- Housing of an ultrasonic converter; the user lifts the whole converter (14 N) by it.
- Datum: lower end, heights in mm.
- It stands on a rubber pad in a collar of 75.4 bore that takes its lowest 27.
- The vibrating core has a flange, 60.5 across, from 11.4 to 14.4 up. A rubber ring (55 inside, 3 thick) lies on each side of it and must be squeezed to 2.4.
- A threaded ring, M68 × 1 and 8 long, closes the rings from below. It must not reach the pad.
- For 1.6 on each side of the flange the core is 55 across, and there the rubber rings centre it. Above that it is 45 across and ends 65 up. Live tags, up to 1.6 kV, reach 27 from the axis, the lowest 22.4 up.
- A cap, 69.85 across and 8 thick, closes the top and takes two M3 screws from the side. Its socket's pins hang 13 below the cap's top, with wires to the tags.
- The housing needs an earth screw. Splashes and ethanol wipes.

The squeeze on the rubber must not depend on feel, so the bore sets it. A ledge starts 16.8 mm up and a shoulder stops the threaded ring at 9 mm. The 7.8 mm between them is the 3 mm flange plus twice 2.4. The threaded ring then ends 1 mm inside the mouth, clear of the pad.

I turn it from 6061-T6 bar and anodise it, with the earth point masked. Outside it is 75 mm, to slide in the collar. Above the ledge the bore is 68 mm, which leaves a 3.5 mm wall and 7 mm of air beside the tags. The ledge is only 1.5 mm thick, so the lowest tag clears it by 4 mm.

The height is 120 mm. That gives a hand 93 mm to grip above the collar and leaves 42 mm for wires between core and socket pins. The cap sits in a 70 mm recess, held by countersunk screws, so nothing catches the fingers. A third countersunk hole takes the earth screw.

CAD program (build123d, mm):

```python
"""Can."""

from build123d import *

CLEAR = {3: 3.4, 4: 4.5, 5: 5.5}
CAN_D = 75
CAN_H = 120
LOCK_THREAD = 68
LOCK_SEAT = 9
CAN_BORE, CAN_NECK, LEDGE_T, NODE_BORE, CAP_D, CAP_T = 68, 56, 1.5, 62, 70, 8
SQUEEZED = 2.4
NODE_T = 3
NODE_Z = LOCK_SEAT + SQUEEZED
LEDGE_Z = NODE_Z + NODE_T + SQUEEZED
CAP_SCREWS = (30, 210)
CAN_EARTH = (150, CAN_H - 24)
SUNK_D = 6.7
SUNK = 0.2
CUT = Mode.SUBTRACT
RIGHT = (0, 90, 0)


def barrel(d, z0, z1, mode=Mode.ADD, at=((0, 0),)):
    with Locations(*[(x, y, (z0 + z1) / 2) for x, y in at]):
        Cylinder(d / 2, z1 - z0, mode=mode)


def radial(turn, z, r):
    """A place on a round of radius r, with its z pointing out."""
    return Rot(0, 0, turn) * Location((r, 0, z), RIGHT)


def rim(part, z):
    """The largest circle at that height."""
    return part.edges().filter_by(GeomType.CIRCLE).filter_by_position(Axis.Z, z - 0.01, z + 0.01).sort_by(SortBy.RADIUS)[-1]


def can_turning():
    with BuildPart() as p:
        barrel(CAN_D, 0, CAN_H)
        chamfer([rim(p, 0), rim(p, CAN_H)], 0.5)
        barrel(CAN_NECK, 0, CAN_H, CUT)
        barrel(NODE_BORE, 0, LEDGE_Z, CUT)
        barrel(LOCK_THREAD, 0, LOCK_SEAT, CUT)
        barrel(LOCK_THREAD + 0.4, LOCK_SEAT - 2, LOCK_SEAT, CUT)  # thread relief
        barrel(CAN_BORE, LEDGE_Z + LEDGE_T, CAN_H, CUT)
        barrel(CAP_D, CAN_H - CAP_T, CAN_H, CUT)
    return p.part


def can_holes():
    """Two for the cap and one for the earth screw"""
    return [*(radial(turn, CAN_H - CAP_T / 2, CAN_D / 2) for turn in CAP_SCREWS), radial(*CAN_EARTH, CAN_D / 2)]


with BuildPart() as p:
    add(can_turning())
    with Locations(*can_holes()):
        CounterSinkHole(CLEAR[3] / 2, SUNK_D / 2 + SUNK, 5, 90)

result = p.part
```
